A video transmitter, a box 33 wide, 31 long and 15 high, rides on the lower deck of a small drone and must stay put through hard landings. Design what holds it. The origin is on the deck, midway between two spacers, with y forward, in mm.
- Round 6 mm spacers stand at (±18.5, 0) and (±10, −62). The holder goes down over them from above and has no screws.
- A plate hangs 18.5 above the deck. Its rear edge is at y = −3.3 on the middle line. Nothing else overhead keeps the front of the holder from riding up.
- On the rear two spacers, the rings of an aerial hanger start 2.4 above the deck. They are held down from above and rest on the holder.
- Propellers 76 mm across turn beside it, centred at (±60.5, −26.2), between 1.5 below and 6.5 above the deck's face. Keep 2.5 away.
- The box needs air and room for its leads at front and rear.
- 200 a year.

The propellers decide the sides. The hood is 40.8 mm wide, and a full side wall would pass the discs at 60.5 − 38 − 20.4 = 2.1 mm, which is too close. Each side is therefore open for 26 mm, and the gap becomes 4.0 mm.

Two keels, 33.3 mm apart, and end stops, 31.3 mm apart, locate the box. A pad under a thin cross bar sits 14.4 mm above the deck, so the 15 mm box bends the bar up by 0.6 mm and is pressed down. Windows 30 mm wide in both end walls let out air and leads.

Closed rings go over the four spacers. Each bore is 6.3 mm, with two ribs 5.85 mm apart that spring the ring slightly oval and grip. A tab at the front reaches up to the plate, and the rear rings, 2.4 mm high, lie under the aerial hanger's, so the hood can't climb.

It is sintered in PA12, which is springy enough for bar and rings. At 200 a year a mould isn't worth making.

The model, in CadQuery:

```python
"""Cage. A hood over the video transmitter, on the rear root standoffs and strapped to the tail standoffs.
The origin here is on the deck's face, 33 mm ahead of the brief's: the root standoffs are at y = -33, the tail standoffs at y = -95."""

import math

import cadquery as cq

BELLY = 33
DECK_T = 2
BAY = 25
ARM_T = 5
THIN_T = 1.5
FLOOR_Z = BELLY + DECK_T
ROOF_Z = FLOOR_Z + BAY
ARM_Z = ROOF_Z - ARM_T
LEAD_IN = 0.3
ROOT_X, ROOT_Y = 18.5, 33
ROW_X = 10
TAIL_Y = -95
STANDOFF_D = 6
RING_D = 8.8
SLEEVE_PLAY, GRIP = 0.3, 0.15
GRIP_L, GRIP_RAMP, GRIP_ARC = 4, 1, 30
VTX_W, VTX_L, VTX_H, VTX_PLAY = 33, 31, 15, 0.3
VTX_STOP_X, VTX_STOP_T, VTX_STOP_LEAD = 12, 1.6, 0.8
VTX_PAD_W, VTX_PRESS = 8, 0.6  # the transmitter bends the cross bar up by this much
CAGE_TAB_W, CAGE_TAB_L = 6, 3  # reaches up to the rear clamp plate
CAGE_W, CAGE_H, CAGE_WALL, CAGE_R = 40.8, 17.5, 1.3, 1.8
CAGE_REAR, CAGE_FRONT = -80.5, -37
CAGE_WINDOW_W, CAGE_SILL, CAGE_RAIL = 30, 5.6, 2.4
CAGE_BAR_Y, CAGE_BAR_W = -61, 2
CAGE_BAY_L, CAGE_HAUNCH = 26, 4  # open sides, where the lower propellers pass
CAGE_KEEL_W, CAGE_KEEL_H = 1.8, 4  # set in from the sides
CAGE_KEEL_X = (VTX_W + VTX_PLAY + CAGE_KEEL_W) / 2
CAGE_RING_D, CAGE_RING_H = 9.4, 4.6
STRAP_W, STRAP_T, STRAP_END = 3.4, 2.4, (12, -95.5)
BASE = (True, True, False)
SIDES = (-1, 1)


def about_y(half):
    return half + [(-x, y) for x, y in reversed(half) if x]


def sleeve_bore(height, standoff=STANDOFF_D):
    """The bore of a ring or sleeve: a lead-in at each end, and two ribs, fore and aft, that grip the standoff."""
    r, crest, length = (standoff + SLEEVE_PLAY) / 2, (standoff - GRIP) / 2, min(height, GRIP_L)
    rib = (
        cq.Workplane("XZ")
        .polyline([(r + 2 * LEAD_IN, 0), (r + 2 * LEAD_IN, length), (r + LEAD_IN / 2, length), (crest, length - GRIP_RAMP), (crest, GRIP_RAMP), (r + LEAD_IN / 2, 0)])
        .close()
        .revolve(GRIP_ARC, (0, 0, 0), (0, 1, 0))
    )
    bore = (
        cq.Workplane("XZ")
        .polyline([(0, 0), (r + LEAD_IN, 0), (r, LEAD_IN), (r, height - LEAD_IN), (r + LEAD_IN, height), (0, height)])
        .close()
        .revolve(360, (0, 0, 0), (0, 1, 0))
    )
    for angle in (90, 270):
        bore = bore.cut(rib.rotate((0, 0, 0), (0, 0, 1), angle - GRIP_ARC / 2))
    return bore


length, middle = CAGE_FRONT - CAGE_REAR, (CAGE_FRONT + CAGE_REAR) / 2
window_h, stop, headroom = CAGE_H - CAGE_SILL - CAGE_RAIL, (VTX_L + VTX_PLAY) / 2, ARM_Z - THIN_T - FLOOR_Z
tails = [(s * ROW_X, TAIL_Y) for s in SIDES]
roots = [(s * ROOT_X, -ROOT_Y) for s in SIDES]

# straps and rings
x0, y0 = (CAGE_W - STRAP_W) / 2, CAGE_REAR + CAGE_WALL / 2
x1, y1 = STRAP_END
strap = (
    cq.Workplane("XY")
    .pushPoints([((x0 + x1) / 2, (y0 + y1) / 2)])
    .slot2D(math.hypot(x0 - x1, y0 - y1) + STRAP_W, STRAP_W, math.degrees(math.atan2(y0 - y1, x0 - x1)))
    .extrude(STRAP_T)
)
cage = (
    strap.union(strap.mirror("YZ"))
    .union(cq.Workplane("XY").pushPoints(tails).circle(RING_D / 2).extrude(STRAP_T))
    .union(cq.Workplane("XY").pushPoints(roots).circle(CAGE_RING_D / 2).extrude(CAGE_RING_H))
)

# walls, with their windows and open sides
center = cq.Workplane("XY", origin=(0, middle, 0))
hood = center.box(CAGE_W, length, CAGE_H, centered=BASE).edges("|Z").fillet(CAGE_R)
cavity = (
    center.box(CAGE_W - 2 * CAGE_WALL, length - 2 * CAGE_WALL, CAGE_H, centered=BASE)
    .edges("|Z")
    .fillet(CAGE_R - CAGE_WALL)
)
window = cq.Workplane("XY", origin=(0, middle, CAGE_SILL)).box(CAGE_WINDOW_W, length + 1, window_h, centered=BASE)
bay = (
    cq.Workplane("YZ", origin=(0, middle, 0))
    .polyline(about_y([(CAGE_BAY_L / 2, 0), (CAGE_BAY_L / 2, CAGE_H - CAGE_RAIL - CAGE_HAUNCH), (CAGE_BAY_L / 2 - CAGE_HAUNCH, CAGE_H - CAGE_RAIL)]))
    .close()
    .extrude(CAGE_W, both=True)
)
cage = cage.union(hood).cut(cavity).cut(window).cut(bay)

# keels
cage = cage.union(
    center.rarray(2 * CAGE_KEEL_X, 1, 2, 1).box(CAGE_KEEL_W, length - CAGE_WALL, CAGE_KEEL_H, centered=BASE)
)

# cross bar and its pad
bar = cq.Workplane("XY", origin=(0, CAGE_BAR_Y, CAGE_H - CAGE_RAIL)).box(CAGE_W - CAGE_WALL, CAGE_BAR_W, CAGE_RAIL, centered=BASE)
pad = (
    cq.Workplane("XZ", origin=(0, CAGE_BAR_Y, VTX_H - VTX_PRESS))
    .polyline(about_y([(VTX_PAD_W / 2, 0), (VTX_PAD_W, CAGE_H - CAGE_RAIL - VTX_H + VTX_PRESS)]))
    .close()
    .extrude(CAGE_BAR_W / 2, both=True)
)
cage = cage.union(bar).union(pad)

# transmitter stops
for side in SIDES:
    for s in SIDES:
        cage = cage.union(
            cq.Workplane("YZ", origin=(side * VTX_STOP_X, middle, 0))
            .polyline([(s * y, z) for y, z in ((stop + VTX_STOP_LEAD, 0), (length / 2, 0), (length / 2, CAGE_SILL), (stop, CAGE_SILL), (stop, VTX_STOP_LEAD))])
            .close()
            .extrude(VTX_STOP_T / 2, both=True)
        )

# tab
cage = cage.union(
    cq.Workplane("YZ", origin=(0, CAGE_FRONT - CAGE_WALL, 0))
    .polyline([(0, CAGE_H - CAGE_RAIL), (CAGE_WALL, CAGE_H - CAGE_RAIL), (CAGE_TAB_L, CAGE_H), (CAGE_TAB_L, headroom), (0, headroom)])
    .close()
    .extrude(CAGE_TAB_W / 2, both=True)
)

# standoff bores
for points, height in ((tails, STRAP_T), (roots, CAGE_RING_H)):
    bore = sleeve_bore(height)
    for x, y in points:
        cage = cage.cut(bore.translate((x, y, 0)))

result = cage
```
